- Closes the end of a floor tube on an exercise cycle and is the only thing that touches the floor there.
- The tube is round, 45 mm outside, painted and cut square. Its axis must lie 26 mm above the floor.
- Pushed on by hand, without glue. It must stay on when the cycle is dragged across a room.
- Carries up to 1,300 N if the cycle rocks onto one corner.
- Must not mark or scratch hard floors; meets sweat and cleaning water.
- Four per cycle, 80,000 a year.

An axis height of 26 mm sets the outside at 52 mm. I mould the cap in grey EPDM rubber, which grips the floor and withstands sweat. The grade must be free of carbon black, which would leave streaks on hard floors.

A plain tight bore would be hard to push over 24 mm of paint. The bore is therefore 46 mm, loose on the tube, and three ring beads reach in to 43.6 mm. Each bead is squeezed by 0.7 mm a side, so the grip comes from three narrow lines. The beads are undercuts, but the rubber has to stretch only about 5% to strip off the core.

The wall is 3 mm along the sides and 3 mm at the end, where it covers the tube's sawn edge. A 5 mm radius rounds the outer corner, where it thins the wall to 2 mm, and the outside tapers by 0.3 mm a side toward the closed end.

CAD program (CadQuery, mm):

```python
"""Foot cap. Z runs along the tube and out of its end, which lies at z = 0."""

import cadquery as cq

FOOT_D = 45
CAP_D, CAP_DEPTH, CAP_END = 52, 24, 3


def turned(*corners):
    """A solid about Z from corners (diameter, z)."""
    return (
        cq.Workplane("XZ")
        .polyline([(d / 2, z) for d, z in corners])
        .close()
        .revolve(360, (0, 0, 0), (0, 1, 0))
    )


def beads(d, crest, *heights):
    """Corners of rings that stand on a round wall, from the top down."""
    return [corner for z in heights for corner in ((d, z + 1), (crest, z + 0.3), (crest, z - 0.3), (d, z - 1))]


bore = FOOT_D + 1

result = (
    turned(
        (0, 0),
        (bore, 0),
        *beads(bore, FOOT_D - 1.4, -5, -12, -19),
        (bore, -CAP_DEPTH),
        (CAP_D, -CAP_DEPTH),
        (CAP_D - 0.6, CAP_END),
        (0, CAP_END),
    )
    .faces(">Z")
    .edges()
    .fillet(5)
)
```
